Each robot carries its ratings and serial number on a plate, fixed to one leg of a sheet-steel cable cover. Take the first rivet as the origin, x across the leg and y along it. The 3 mm rivets are at (0, 0) and (0, 64); two M4 button-head screws that also hold the cover pass through the plate at (108.5, 0) and (108.5, 64). The leg is flat from x = -11 to its edge at x = 130, and a sight hole begins at y = 81. The plate must stay readable in a workshop and lie flat; 500 are needed a year.

With four fixings and no load beyond its own weight, the plate can be thin: 1 mm DC01 steel, laser-cut, tumbled to take off the burrs, powder-coated, laser-marked and lacquered.

It measures 126.5 × 84 mm with 2 mm corners. One edge stops at x = -9, 2 mm short of the cover's bend, so the plate does not ride up on the radius. The end at y = 74 leaves 7 mm to the sight hole.

The rivet holes are 3.2 mm and fix the position. The screw holes are 5 mm, so the M4 screws find their threads even when the rivets have pulled the plate slightly aside. Between the rivet heads and the screw heads about 102 mm stay free for text. The powder coat alone would leave the plate blank, so the ratings and each robot's own serial number are laser-marked there, through the coat to the steel, in letters at least 3 mm high. The marks lay the steel bare, so clear lacquer seals them against rust before the plate is riveted on.

CAD program (build123d, mm):

```python
"""Rating plate. Its first rivet is at (16, 124), and its back lies on z = 0."""

from collections import namedtuple
from build123d import *

UP = (0, 0, 1)
Sheet = namedtuple("Sheet", "t corners holes flanges windows", defaults=[(), ()])


def box(u0, u1, v0, v1, r=0):
    return [(u, v, r) if r else (u, v) for u, v in ((u0, v0), (u1, v0), (u1, v1), (u0, v1))]


LINK_Y = (-180, -115)
LINK_MID = sum(LINK_Y) / 2
COVER_Y = -272
FRONT_SCREWS = (124, 188, 385)
PLATE_SPAN = (114, 198)
SCREW_LINE = LINK_MID - COVER_Y
# Ratings and serial number are laser-marked through the powder coat, between the rivet and screw heads, and sealed with clear lacquer.
RATING_PLATE = Sheet(1, box(7, SCREW_LINE + 9, *PLATE_SPAN, 2), [(h, s, d) for s in FRONT_SCREWS[:2] for h, d in ((16, 3.2), (SCREW_LINE, 5))])


def outline(corners):
    """A polygon; a third number rounds that corner."""
    with BuildSketch() as shape:
        Polygon(*[c[:2] for c in corners], align=None)
        for corner in corners:
            if len(corner) == 3:
                fillet(shape.vertices().sort_by_distance((*corner[:2], 0))[0], corner[2])
    return shape.sketch


def disc(d, at=(0, 0)):
    with BuildSketch() as shape:
        with Locations(at):
            Circle(d / 2)
    return shape.sketch


def sector(r0, r1, start, arc, corner=0, about=(0, 0)):
    with BuildSketch() as shape:
        with BuildLine():
            inner, outer = CenterArc(about, r0, start, arc), CenterArc(about, r1, start, arc)
            Line(inner @ 0, outer @ 0)
            Line(inner @ 1, outer @ 1)
        make_face()
        if corner:
            fillet([shape.vertices().sort_by_distance(end)[0] for end in (inner @ 0, inner @ 1, outer @ 0, outer @ 1)], corner)
    return shape.sketch


def prism(sketch, plane, length, edge=0):
    with BuildPart() as bar:
        extrude(sketch, length)
        if edge:
            ends = bar.edges().group_by(Axis.Z)
            fillet(ends[0] + ends[-1], edge)
    return bar.part.moved(plane.location)


def pierced(corners, holes, windows=()):
    with BuildSketch() as shape:
        add(outline(corners))
        for u, v, d in holes:
            add(disc(d, (u, v)), mode=Mode.SUBTRACT)
        for window in windows:
            add(outline(window), mode=Mode.SUBTRACT)
    return shape.sketch


def folded(sheet):
    """A sheet with its flanges bent up square, on an inner radius of one thickness."""
    t = sheet.t
    with BuildPart() as piece:
        extrude(pierced(sheet.corners, sheet.holes, sheet.windows), t)
        for flange in sheet.flanges:
            run = Vector(flange.b) - Vector(flange.a)
            along, out = run.normalized(), run.normalized().cross(Vector(UP))
            add(prism(sector(t, 2 * t, -90, 90, about=(0, 2 * t)), Plane(flange.b, x_dir=out, z_dir=-along), run.length))
            leaf = pierced([(0, 2 * t), (run.length, 2 * t), *flange.corners], flange.holes)
            add(prism(leaf, Plane(Vector(flange.a) + out * t, x_dir=along, z_dir=out), t))
    return piece.part


with BuildPart() as piece:
    add(folded(RATING_PLATE))

result = piece.part
```
